This is the frame of a pair of locking pliers that clamp on a tube. Datum is the moving jaw's pivot, with y running back along the handle and x toward the other handle.

- Fixed jaw: 6.4 mm thick, held by 5 mm rivets at (−10.2, −10.3) and (−6.2, 11.5).
- Moving jaw: 6.0 mm thick, on a pivot with a 5.5 mm shank and a 4.5 mm end in the far wall.
- Adjusting screw: M8, axis at x = −9.3, entering at y = 108.5.
- Link: 3 mm thick; its round tail, 8.8 mm wide, slides on that axis from y = 73 to 85 and pushes back with 1,600 N.
- Return spring: up to 15 N, anchored near (−11.5, 55), pulling toward (10, 9).
- Cover: a separate piece closes the front from y = 58 back, meeting this part on the plane of the screw's axis.

It lives in a damp van. We need 20,000 a year.

A channel of 2 mm C45 sheet does this with one blank and a press. It is hardened to 42 HRC and nickel plated once the cover is welded on and the thread tapped.

At the jaws the cheeks are 10.4 mm over the outside, which leaves the 6.4 mm that the fixed jaw fills and gives the moving jaw 0.2 mm a side. The pivot's hole is 5.6 mm in one cheek and 4.6 mm in the other, for its stepped shank.

Further back a round inside of 4.7 mm radius just clears the link's tail. The last 10 mm necks to 6.8 mm inside, the tapping size for M8, and the sheet itself carries the thread.

The spring's anchor is a 2 mm wide tab lanced from the back. It slopes toward the tail at 55 degrees to the back, so the spring pulls its hook down to the root. A tab standing square would let it slide off.

The model, in CadQuery:

```python
"""Fixed handle."""

import math
import cadquery as cq

SHEET = 2
JAW_T = 6
SIDE_PLAY = 0.2
FIXED_T = JAW_T + 2 * SIDE_PLAY  # the fixed jaw is riveted tight, and keeps the cheeks off the moving jaw
CHEEK = FIXED_T / 2 + SHEET  # half the width over the cheeks
PIVOT_D = 5.5
TENON_D = 4.5
RIVET_D = 5
WALL_PLAY = 0.1
JAW_RIVETS = [(-10.2, -10.3), (-6.2, 11.5)]
SCREW_X, TAIL_END, BARREL_R, TAIL_R, TAIL_SEAM = -9.3, 108.5, 6.7, 5.4, -3.7
BARREL, TAIL = (SCREW_X - BARREL_R, BARREL_R, BARREL_R), (SCREW_X - TAIL_R, TAIL_R, TAIL_R, TAIL_SEAM)
COVER_Y, ROOT_GAP = 58, 0.2
FIXED_ROWS = [(-23, -20.2, CHEEK, 4, 17), (0, -18.5, CHEEK, 4, 17), (17, -16.8, CHEEK, 4, 14), (30, -16, 6, 5.2, 11),
              (48, *BARREL, 6), (COVER_Y, *BARREL, 5.2), (66, *BARREL, -1.1), (92, *BARREL, -1.1), (99, *TAIL), (TAIL_END + 1, *TAIL)]
CHEEK_EDGE = [(-21, -20.6), (-9, -18.4), (-1.7, -15.8), (3.8, -11.8), (7.3, -6.5), (8.3, -0.5), (7.2, 5.5), (2.7, 23), (-0.6, 40), (-1.6, 52)]
LIP_EDGE = [CHEEK_EDGE[-1], (-1.7, 58), (-1.2, 64), (-0.8, 70)]
LIP_END = 88
LEAD_IN = 0.2  # the countersink of the tail's thread
TAB_Y, TAB_W, TAB_L, TAB_ANGLE = 50, 2, 8, 55  # the spring's tab, lanced from the back
SCREW_D = 8


def sizes_at(rows, y):
    """A channel's sizes at y, on smooth curves through its rows that never overshoot them."""
    rates = [[(q - p) / (b[0] - a[0]) for p, q in zip(a, b)] for a, b in zip(rows, rows[1:])]
    slopes = [rates[0], *([2 * p * q / (p + q) if p * q > 0 else 0 for p, q in zip(a, b)] for a, b in zip(rates, rates[1:])), rates[-1]]
    k = min(max(sum(row[0] <= y for row in rows), 1), len(rows) - 1)
    h = rows[k][0] - rows[k - 1][0]
    t = (y - rows[k - 1][0]) / h
    return [a + (b - a) * t * t * (3 - 2 * t) + h * t * (1 - t) * (p * (1 - t) - q * t)
            for a, b, p, q in zip(rows[k - 1], rows[k], slopes[k - 1], slopes[k])][1:]


def oval(rows, y, wall):
    """A channel's section at y, closed at the front, or the room within that wall."""
    back, half, crown, front = sizes_at(rows, y)
    thick = [wall * math.hypot(1, (b - a) / 0.02) for a, b in zip(sizes_at(rows, y - 0.01), sizes_at(rows, y + 0.01))]
    a, b, side = back + crown, front - half, half - thick[1]
    return (
        cq.Workplane("XZ", origin=(0, y, 0))
        .moveTo(a, side)
        .ellipseArc(crown - thick[0], side, 90, 270)
        .lineTo(b, -side)
        .ellipseArc(half - thick[3], side, -90, 90)
        .close()
        .val()
    )


def channel(rows, wall=0):
    """The body of a pressed channel along y, or the room within that wall."""
    start, length = rows[0][0], rows[-1][0] - rows[0][0]
    count = round(length / 2.5)
    sections = [oval(rows, start + length * k / count, wall) for k in range(count + 1)]
    return cq.Workplane(obj=cq.Solid.makeLoft(sections))


# the cheeks' outline, seen from the side
outline = (
    cq.Workplane("XY")
    .spline(CHEEK_EDGE)
    .spline(LIP_EDGE)
    .lineTo(LIP_EDGE[-1][0], TAIL_END)
    .lineTo(CHEEK_EDGE[0][0], TAIL_END)
    .close()
    .extrude(10, both=True)
)

# the pressed channel, tapped at the tail
shell = (
    channel(FIXED_ROWS)
    .cut(channel(FIXED_ROWS, SHEET))
    .intersect(outline)
    .copyWorkplane(cq.Workplane("ZX", origin=(SCREW_X, TAIL_END, 0)))
    .cskHole(SCREW_D, SCREW_D + 2 * LEAD_IN, 90, TAIL_END - LIP_END)
)

cover_zone = (
    cq.Workplane("XY")
    .box(20, TAIL_END, 20, centered=(False, False, True))
    .translate((SCREW_X - ROOT_GAP / 2, COVER_Y - ROOT_GAP / 2, 0))
)

# the pivot's shank is in the near wall, its tenon in the far one
jaw_holes = cq.Workplane("XY").pushPoints(JAW_RIVETS).circle((RIVET_D + WALL_PLAY) / 2).extrude(2 * CHEEK, both=True)
shank_hole = cq.Workplane("XY").circle((PIVOT_D + WALL_PLAY) / 2).extrude(2 * CHEEK)
tenon_hole = cq.Workplane("XY").circle((TENON_D + WALL_PLAY) / 2).extrude(2 * CHEEK, both=True)

TAB_ROOT = (SCREW_X - BARREL_R + SHEET / 2, TAB_Y, 0)
tab_window = cq.Workplane("XY").box(2 * SHEET, TAB_L, TAB_W, centered=(True, False, True)).translate(TAB_ROOT)
tab = (
    cq.Workplane("XY")
    .box(SHEET, TAB_L, TAB_W, centered=(True, False, True))
    .rotate((0, 0, 0), (0, 0, 1), -TAB_ANGLE)
    .translate(TAB_ROOT)
)

result = (
    shell
    .cut(cover_zone)
    .cut(jaw_holes)
    .cut(shank_hole)
    .cut(tenon_hole)
    .cut(tab_window)
    .union(tab)
)
```
